This part joins a rear landing leg to the frame of a spraying drone. Depots must be able to swap a bent leg.

Datum: the middle of the seat, on the flat underside of a 24 mm wide rail. The rail's corners are rounded by 1.5 mm, so the flat is 21 mm wide. x runs along the rail, away from the frame's middle.

- Two M5 screws come down through the rail at x = ±18 and reach 8.8 mm below it.
- The leg is a round tube, 25 mm outside. Its axis meets the underside at x = 5 and leans 10.7° from square, foot outward. The tube ends 26 mm short of the rail.
- A hinge base lies against the rail's outer face. Its lower edge slopes from level with the underside at x = -34 to 23 mm below it at x = 38.

Load: 680 N upward, at the floor, up to 86 mm outward of the datum and 56 mm to the side of the rail's middle. Wet with pesticide. 800 a year.

The leg must come out again, so I clamp it rather than bond it. Milled 6061 suits 800 a year and takes threads well.

The bore is 25.1 mm and 46 deep, with a lead-in. A 2 mm saw slit opens its outer side, and two M4 screws close it through an ear beside the tube.

The hinge base rules out a block of one width. The upper part is 23.6 mm wide, so it stays within the rail. Only where it is clear of that base does the body widen to 32 mm, which leaves about 3.4 mm of wall round the bore.

The seat is 62 mm long and reaches 32 mm outward. About that edge the load turns with 680 × 0.055 = 37 N·m. If the inner screw took it all, at 50 mm, it would carry 0.75 kN. Sideways the socket tips about the edge of the rail's flat, 10.5 mm from the screws. That adds 680 × 0.0455 / 0.0105 / 2 = 1.5 kN to each screw. Together that is 2.2 kN, or 35% of the proof load of a stainless M5 (A2-70, 6.4 kN). The threads are 11 mm deep.

CAD program (CadQuery, mm):

```python
"""Rear socket. Its origin is the middle of the bore's mouth, not the seat; z runs up the leg, x away from the frame's middle."""

import cadquery as cq

FRAME_Z, FRAME_PITCH = 515, 12  # middle of the frame above the floor; it slopes nose down
HINGE_X = 260
CLEAR = {3: 3.4, 4: 4.5, 5: 5.5, 6: 6.6}  # clearance holes
PITCH = {3: 0.5, 4: 0.7, 5: 0.8, 6: 1, 8: 1.25, 10: 1.5}
RAIL_OUT = 188
RAIL_W = 24
RAIL_H = 64
RAIL_Y = RAIL_OUT - RAIL_W / 2
SLIT, SAW_D = 2, 63
SKID_D = 25
LEG_MOUTH = {-1: (-249, 358), 1: (294, 472)}  # where the legs leave their sockets
LEG_KNEE = {-1: (-311, 124), 1: (401, 216)}
SOCKET_DEPTH, SOCKET_W, SOCKET_BOLT, SOCKET_THREAD = 46, 32, 18, 11
SOCKET_TOP = {-1: (-36, 27), 1: (-30, 32)}  # its seat on the rail, from the hinge outward
SOCKET_EAR, SOCKET_PINCH, SOCKET_NECK = 27, [(21, 9), (21, 24)], 24
SIDES = (-1, 1)


def prism(points, thick):
    """Extrudes an outline through points (x, z) or (x, z, corner radius), centred on y = 0."""
    body = (
        cq.Workplane("XZ", origin=(0, thick / 2, 0))
        .polyline([p[:2] for p in points])
        .close()
        .extrude(thick)
    )
    for p in points:
        if len(p) > 2:
            corner = cq.selectors.NearestToPointSelector((p[0], 0, p[1]))
            body = body.edges(corner).fillet(p[2])
    return body


def leg_way(end):
    """Up along the leg."""
    return cq.Vector(LEG_MOUTH[end][0] - LEG_KNEE[end][0], 0, LEG_MOUTH[end][1] - LEG_KNEE[end][1]).normalized()


def leg_place(end, side):
    """On the leg, at its socket's mouth: z runs up the leg, x away from the frame's middle."""
    way = leg_way(end)
    mouth = cq.Vector(LEG_MOUTH[end][0], side * RAIL_Y, LEG_MOUTH[end][1])
    return cq.Location(cq.Plane(mouth, cq.Vector(0, 1, 0).cross(way) * end, way))


def socket_seat(end):
    """The rail's underside below the hinge, in the socket's coordinates; x points away from the frame's middle."""
    frame = cq.Location((0, 0, FRAME_Z), (0, 1, 0), -FRAME_PITCH)
    hinge = cq.Location((end * HINGE_X, RAIL_Y, -RAIL_H / 2), (0, 0, 1), 0 if end > 0 else 180)
    return leg_place(end, 1).inverse * frame * hinge


SOCKET_CHEEK = RAIL_W / 2 - 0.2
SOCKET_SAW = (SKID_D / 2 - 5 + SAW_D / 2, 24)
end = 1

seat, (near, far), thin = socket_seat(end), SOCKET_TOP[end], SOCKET_CHEEK


def spot(x, z):
    """A point of the seat's side view, as the socket's x and z."""
    point = (seat * cq.Location((x, 0, z))).toTuple()[0]
    return point[0], point[2]


heel = (-SOCKET_W / 2, 0)
cheeks = prism(
    [heel, (SOCKET_EAR, 0, 3), (*spot(far, -16), 10), spot(far, 0), spot(near, 0), (*spot(near, -SOCKET_NECK), 6)],
    2 * thin,
)
barrel = prism(
    [heel, (SOCKET_W / 2, 0), (SOCKET_W / 2, SOCKET_DEPTH + 2, 3), (*spot(near + 8, -SOCKET_NECK - 2), 3)],
    SOCKET_W,
)
bore = cq.Workplane("XY").circle((SKID_D + 0.1) / 2).extrude(SOCKET_DEPTH)
socket = cheeks.union(barrel).cut(bore)
socket = socket.faces("<Z").edges("%CIRCLE").chamfer(1)  # lead-in

# Blind threads, with the tap drill two pitches deeper
bolts = cq.Workplane(cq.Plane(seat)).pushPoints([(side * SOCKET_BOLT, 0) for side in SIDES])
socket = socket.cut(bolts.circle(5 / 2).extrude(-SOCKET_THREAD))
socket = socket.cut(bolts.circle((5 - PITCH[5]) / 2).extrude(-(SOCKET_THREAD + 2 * PITCH[5])))

pinch = cq.Workplane("XZ").pushPoints(SOCKET_PINCH)
socket = socket.cut(pinch.circle(CLEAR[4] / 2).extrude(SOCKET_W))
socket = socket.cut(pinch.circle(4 / 2).extrude(-SOCKET_W))

# The slit that a saw leaves whose centre runs between two points
saw_x, saw_top = SOCKET_SAW
saw_start = -10
saw_cut = (
    cq.Workplane("XZ", origin=(0, SLIT / 2, 0))
    .center(saw_x, (saw_start + saw_top) / 2)
    .slot2D(saw_top - saw_start + SAW_D, SAW_D, 90)
    .extrude(SLIT)
)
result = socket.cut(saw_cut)
```
